A shallow jewellery tray hides behind a dresser drawer's front. This is the tray's own front wall, by which a finger draws it out.

Heights are from the tray's lower edge, x from its middle.

- The tray's side walls are 559 mm apart inside. Their ends have rebates 6 mm deep and 12 mm long, in which this wall sits.
- The tray's bottom is 4 mm thick, underside at height 6, and reaches 5.5 mm into the wall.
- The side walls are 45 mm high. A rail passes at height 53.
- The drawer's front, when shut, stands 2 mm ahead of this wall, so nothing may project.
- The pull is up to 50 N, at the middle.
- It is in view when the drawer is open.

One per dresser, 5,000 a year.

With 2 mm in front there is no room for a knob, so the grip is cut into the wall. An arc of 60 mm radius dips 20 mm into the top edge and opens about 89 mm wide, enough for a finger or several.

The wall is 12 mm MDF, to fill the rebates, coated pale and sawn to 571 × 45 mm. The length is the 559 mm between the sides plus 6 mm in each rebate. A groove 4.4 mm wide and 6 mm deep, half the thickness, holds the tray's bottom.

The notch leaves 25 mm of height. If the bottom gave no help, 50 N at mid-length would bend that section at 50 × 559/4 = 7,000 N·mm, just under 14 MPa. The bottom is glued into the groove and takes most of it.

The model, in OpenSCAD:

```openscad
// Tray front, drawn lying flat: y is the height, and z = 0 is the grooved rear face, with the body below.

$fn = 96;

BOARD = 15;
WALL = 12;
FLOOR = 4;
PLAY = 0.4;
WIDTH = 1543;
OVERHANG = 2;
INSIDE_X = WIDTH / 2 - OVERHANG - BOARD;
NARROW = 430;
WIDE = 635;
COLUMN_GAP = 4.5;
COLUMN_X = (WIDE + NARROW) / 2 + COLUMN_GAP;
PARTITION_X = 2 * COLUMN_X - INSIDE_X - BOARD / 2;  // centres the outer openings on their fronts
OPENING = 2 * PARTITION_X - BOARD;
SLIDE_SPACE = 13;
BOX_W = OPENING - 2 * SLIDE_SPACE;
GROOVE_W = FLOOR + PLAY;
GROOVE = 6;
TRAY_H = 45;
TRAY_LIP = 6;
FINGER_R = 60;
FINGER_DEPTH = 20;
TRAY_INSIDE = BOX_W - 2 * WALL;
EPS = 0.01;

// A groove, housing or rebate, centred on x, y.
module trench(x, y, length, width, depth) {
    translate([x, y, 0])
        cube([length, width, 2 * depth], center = true);
}

module make_tray_wall(length) {
    difference() {
        translate([-length / 2, 0, -WALL])
            cube([length, TRAY_H, WALL]);
        trench(0, TRAY_LIP + GROOVE_W / 2, length + 2 * EPS, GROOVE_W, GROOVE);
    }
}

module make_tray_back() {
    make_tray_wall(TRAY_INSIDE + 2 * GROOVE);
}

module front() {
    difference() {
        make_tray_back();
        translate([0, TRAY_H - FINGER_DEPTH + FINGER_R, -WALL - EPS])
            cylinder(r = FINGER_R, h = WALL + 2 * EPS, $fn = 360);
    }
}

front();
```
